This upright spindle passes the wag from a lever inside a toy dog's gearbox to the coil spring that carries the tail. Heights are from the lever's top face.

- Lever: hexagonal socket, 3.92 mm across flats, from 0 down to -8. The lever rests on the gearbox floor.
- Gearbox roof: from 32.4 to 34.0, with a 6.2 mm hole split between the two halves. The spindle must not lift out.
- Spring: 9.0 mm outside, 1.5 mm wire, about 1.86 mm pitch; its first coil sits at 56.0. It must neither pull off nor turn.
- Motion: 20 degrees each way, about once a second.
- Worst load: a child bends the tail by 60 degrees, which puts 0.29 N m of bending through the spring.
- 100,000 a year.

Bending by hand governs, so the spindle is PA6, which is tough, and 6 mm thick to run in the roof's hole. Two long flutes leave a 3 mm web in the middle. The weakest place is a groove in the spring's stub, 4.8 mm across: its section modulus is about 7.3 mm³, and 290 N mm gives 40 MPa. That is high for damp nylon, so the bend needs a test.

- A 4.0 mm hexagon, 7.5 long, presses into the lever.
- A collar of 8.4 mm ends at 32.1, just under the roof, so the spindle is shut in when the gearbox halves close.
- Above the roof a flange as wide as the spring forms its seat at 56.
- A 5.8 mm stub reaches 7 mm into the coil and leaves 0.1 mm all round for epoxy. Its grooves, 0.5 mm deep, lock the epoxy lengthwise, and the flutes lock it against turning.

The mould parts along the spindle, so collar, flange and grooves need no slides. The flutes also keep the section thin enough to cool evenly.

The model, in build123d:

```python
"""Tail core. The fluted spindle; its collar and the lever's hub shut it in between the gearbox's walls.

Y is up, and the lever's top face is at Y = 92; the spindle's axis stands at X = -123.5, Z = 0.
"""

import math
from build123d import *

RIGHT, LEFT = 1, -1
SIDES = (RIGHT, LEFT)
WALL = 1.6
RIB = 1.2
DRAFT = 0.7
END_PLAY = 0.3
CRANK = (0, 89)
TAIL_X = -123.5
ROD_HIGH = 6
SPINDLE_D = 6
SPINDLE_AF = 4
BLADE_THICK = 3
TAIL_SPRING = {"wire": 1.5, "outer": 9, "active_coils": 12, "free_length": 26, "fitted_length": 26}
TAIL_SPRING_Y, STUB_LENGTH, STUB_RINGS, GLUE_GAP = 148, 7, 3, 0.1
CASE_TOP = 126


def taper(root, tip, draft):
    return abs(root - tip) * math.tan(math.radians(draft))


def slab(xs, ys, root, tip, draft=DRAFT):
    (x0, x1), (y0, y1) = sorted(xs), sorted(ys)
    more, base = taper(root, tip, draft), Plane((x0, y1 if root > tip else y0, tip), x_dir=(1, 0, 0), z_dir=(0, tip - root, 0))
    return Solid.make_wedge(x1 - x0, abs(root - tip), y1 - y0, -more, -more, x1 - x0 + more, y1 - y0 + more, base)


def about(middle, size):
    return (middle - size / 2, middle + size / 2)


def stub(way):
    """The half section of a ringed stub for the tail's spring, from the rim of its flange to its axis; epoxy fills the grooves and the coils."""
    r = TAIL_SPRING["outer"] / 2 - TAIL_SPRING["wire"] - GLUE_GAP
    foot, pitch = TAIL_SPRING_Y + (way < 0) * TAIL_SPRING["fitted_length"], TAIL_SPRING["free_length"] / (TAIL_SPRING["active_coils"] + 2)
    rings = [(r - sunk, (k + part) * pitch + 0.6) for k in range(STUB_RINGS) for sunk, part in ((0, 0), (0.5, 0.35), (0, 0.7))]
    outline = [(TAIL_SPRING["outer"] / 2, -RIB), (TAIL_SPRING["outer"] / 2, 0), (r, 0), *rings, (r, STUB_LENGTH - 0.5), (r - 0.5, STUB_LENGTH), (0, STUB_LENGTH)]
    return [(x, foot + way * y) for x, y in outline]


def on_spindle(outline):
    with BuildSketch(Plane.XY.shift_origin((TAIL_X, 0, 0))) as half:
        Polygon(*outline, align=None)
    revolve(half.sketch, Axis((TAIL_X, 0, 0), (0, 1, 0)))


def flutes(ys):
    """They thin the section, and key a stub's epoxy against turning."""
    for side in SIDES:
        add(slab(about(TAIL_X, 1.4), ys, side * SPINDLE_D, side * BLADE_THICK / 2, 3), mode=Mode.SUBTRACT)


foot, collar, r = CRANK[1] + ROD_HIGH / 2, CASE_TOP - WALL - END_PLAY, SPINDLE_D / 2
with BuildPart() as core:
    on_spindle([(0, foot), (r, foot), (r, collar - 3), (r + RIB, collar - 1.4), (r + RIB, collar), (r, collar), (r, TAIL_SPRING_Y - 2 * RIB), *stub(1)])
    with BuildSketch(Plane((TAIL_X, foot, 0), x_dir=(1, 0, 0), z_dir=(0, -1, 0))):
        RegularPolygon(SPINDLE_AF / 2, 6, major_radius=False)
    extrude(amount=ROD_HIGH / 2 + 4.5)
    flutes((foot + 1, TAIL_SPRING_Y + STUB_LENGTH + 1))

result = core.part
```
